Background: in a robot arm that carries 5 kg, this link leaves the elbow joint along its axis, turns through a right angle and runs out to the wrist.

Datum: the elbow joint's end face, with z along its axis into the joint.

- Elbow joint: socket 91 mm H6, 10.5 mm deep, joint 99 mm across. Twenty M3x8 countersunk screws point inward at z = 6.8, the first 9° from +x; a 3 mm dowel lies on +x.
- Wrist joint: its axis of connection runs along x at z = -54, its end face at x = 346. A spigot 67.98 mm across and 9 mm long points back toward the elbow, with a dowel on the -z side and twelve M3 radial threads 5.7 mm from that face, the first 15° from the dowel. The joint is 77 mm across there.
- Each seam is sealed by an O-ring of 1.5 mm cord; a 7.8 mm wide band, 1 mm thick, covers the wrist's screws.
- The harness snakes inside and needs 30 mm free radius.
- Peak moment 107 N m.
- 300 a year.

The tight bend decides the process. With only 54 mm between the elbow's face and the outgoing axis, a tube of this width can't be bent, and a turned link would need a welded corner. A cored sand casting in A356 makes bend and tube in one piece, and 300 a year carries the pattern and core box.

The skin follows the neighbours: 100 mm across in the bend, narrowing to 79 mm along the tube and 77 mm at the wrist. The wall is about 4 mm for most of the length. At 107 N m the slim part sees 107,000 × 39.5 / 665,000 = 6 MPa, so casting sets the wall, not strength. It thickens toward both ends, where the interfaces are machined.

At the elbow stands a spigot 10 mm long with a 5.5 mm wall for the M3 threads, set 0.1 mm nearer the shoulder than the screws. At the wrist is a socket 9.5 mm deep, with a chamfered mouth for the O-ring and a groove for the band.

The part in CadQuery (millimetres):

```python
"""Forearm."""

import math
import cadquery as cq

FOREARM = 395  # J3 to J4
SET_BACK = 120  # the forearm's axis beside the upper arm's
SPIGOT_PLAY = 0.02
SPIGOT_LEAD_IN = 1
SOCKET_GAP = 0.5
BAND_THICK = 1
SEAM_SEAT = 2.1  # the chamfer in a socket's mouth that squeezes an O-ring into the spigot's corner
DOWEL_D, DOWEL_GRIP = 3, 0.02  # clocks each link to the next: tight in the spigot, and driven through to part them
DOWEL_PLAY, DOWEL_FLOAT = 0.02, 1  # in the socket it lies in a slot along the link, and leaves the seating to the shoulder
DRAW = 0.1
SCREW_SINK = 0.2  # link screws and dowels below their groove's floor
CLEAR = {2: 2.4, 3: 3.4, 4: 4.5, 6: 6.6, 8: 8.5}
SUNK_HEAD = 2.24  # ISO 10642: head over thread


class Joint:
    """The sizes of a joint module's link, with those that follow from them."""

    def __init__(self, link, spigot, spigot_bore, spigot_long, land, band, link_screw, link_screws):
        self.link, self.land, self.band = link, land, band
        self.spigot, self.spigot_bore, self.spigot_long = spigot, spigot_bore, spigot_long
        self.link_screw, self.link_screws = link_screw, link_screws
        self.groove = link - 2 * BAND_THICK
        self.screw_at = land + band / 2
        self.screw_r = self.groove / 2 - SCREW_SINK
        self.screw_deep = (self.groove - spigot_bore) / 2 + 1


MEDIUM = Joint(link=99, spigot=91, spigot_bore=80, spigot_long=10, land=2.5, band=8.6, link_screw=(3, 8), link_screws=20)
MEDIUM_OUT = 66
SMALL = Joint(link=77, spigot=68, spigot_bore=58, spigot_long=9, land=1.8, band=8, link_screw=(3, 8), link_screws=12)  # band wide enough for its screws
SMALL_BRANCH = 49
BEND = SET_BACK - MEDIUM_OUT  # radius of the forearm's bend
FOREARM_LONG = FOREARM - SMALL_BRANCH
FOREARM_PATH = BEND * math.pi / 2 + FOREARM_LONG - BEND
FOREARM_SKIN = [(0, 49.5), (30, 50), (60, 48), (85, 44), (115, 40.5), (160, 39.8), (290, 39.5), (FOREARM_PATH - 12, 38.5), (FOREARM_PATH, 38.5)]  # along the path, radius
FOREARM_ROOM = [(0, 40), (30, 45.5), (60, 44), (85, 40), (115, 36.5), (160, 35.8), (290, 35.5), (FOREARM_PATH - 40, 35), (FOREARM_PATH - 12, 32), (FOREARM_PATH, 32)]
FOREARM_STEPS = 30


def turned(points):
    """A shape turned about z, from its corners as (radius, height)."""
    return cq.Workplane("XZ").polyline(points).close().revolve(360, (0, 0), (0, 1))


def screw_holes(j, outline, height):
    """Radial holes round the link, from their corners as (distance outward from the seat, radius)."""
    hole = cq.Workplane("XZ").polyline(outline).close().revolve(360, (0, 0), (1, 0)).val()
    return (
        cq.Workplane("XY", origin=(0, 0, height))
        .polarArray(j.screw_r, 180 / j.link_screws, 360, j.link_screws)
        .eachpoint(lambda place: hole.moved(place), useLocalCoordinates=True)
    )


def dowel_plane(j):
    """On the groove's floor, z pointing outward."""
    return cq.Workplane(cq.Plane(origin=(j.screw_r, 0, j.screw_at), xDir=(0, 0, 1), normal=(1, 0, 0)))


FOREARM_END = cq.Plane(origin=(FOREARM_LONG, 0, -BEND), xDir=(0, 0, -1), normal=(-1, 0, 0))


def forearm_station(along):
    """Square to the forearm's path: down from the elbow's shoulder, round the bend, and out along +x."""
    turn = min(along / BEND, math.pi / 2)
    origin = (BEND * (1 - math.cos(turn)) + along - turn * BEND, 0, -BEND * math.sin(turn))
    return cq.Plane(origin=origin, xDir=(0, 1, 0), normal=(math.sin(turn), 0, -math.cos(turn)))


def forearm_body(rows):
    def between(along):
        along = min(max(along, 0), FOREARM_PATH)
        (a, p), (b, q) = next(pair for pair in zip(rows, rows[1:]) if along <= pair[1][0])
        return p + (q - p) * (along - a) / (b - a)

    sections = []
    for k in range(FOREARM_STEPS + 1):
        along = FOREARM_PATH * k / FOREARM_STEPS
        ease = min(along, FOREARM_PATH - along, 10)
        radius = sum(between(along + side * ease) for side in (-1, 0, 1)) / 3
        sections.append(cq.Workplane(forearm_station(along)).circle(radius).val())
    return cq.Workplane(obj=cq.Solid.makeLoft(sections))


# Spigot, towards the elbow
r, bore = (MEDIUM.spigot - SPIGOT_PLAY) / 2, MEDIUM.spigot_bore / 2
thread, deep = MEDIUM.link_screw[0] / 2, MEDIUM.screw_deep
spigot = (
    turned([(bore, 0), (r, 0), (r, MEDIUM.spigot_long - SPIGOT_LEAD_IN), (r - SPIGOT_LEAD_IN, MEDIUM.spigot_long), (bore, MEDIUM.spigot_long)])
    .cut(screw_holes(MEDIUM, [(0, 0), (0, thread), (-deep, thread), (-deep, 0)], MEDIUM.screw_at - DRAW))
    .cut(dowel_plane(MEDIUM).circle((DOWEL_D - DOWEL_GRIP) / 2).extrude(deep, both=True))
)

# Socket, towards the wrist: the bore with its mouth, the holes and the band's groove
r, floor, end = SMALL.spigot / 2, SMALL.groove / 2, SMALL.link / 2 + 3
socket_deep = SMALL.spigot_long + SOCKET_GAP
m, deep = SMALL.link_screw[0], SMALL.screw_deep
head, shank = SUNK_HEAD * m / 2, CLEAR[m] / 2
sunk = [(2, 0), (2, head + 0.6), (0.6, head + 0.6), (shank - head, shank), (-deep, shank), (-deep, 0)]
dowel_wide = DOWEL_D + DOWEL_PLAY
socket = (
    turned([(0, socket_deep), (r, socket_deep), (r, SEAM_SEAT), (r + SEAM_SEAT, 0), (0, 0)])
    .union(screw_holes(SMALL, sunk, SMALL.screw_at))
    .union(dowel_plane(SMALL).slot2D(DOWEL_FLOAT + dowel_wide, dowel_wide).extrude(deep, both=True))
    .union(turned([(end, SMALL.land), (floor, SMALL.land), (floor, SMALL.land + SMALL.band), (end, SMALL.land + SMALL.band)]))
)

arm = (
    forearm_body(FOREARM_SKIN)
    .cut(forearm_body(FOREARM_ROOM))
    .union(spigot)
    .cut(cq.Workplane(obj=socket.val().moved(cq.Location(FOREARM_END))))
)

result = arm
```
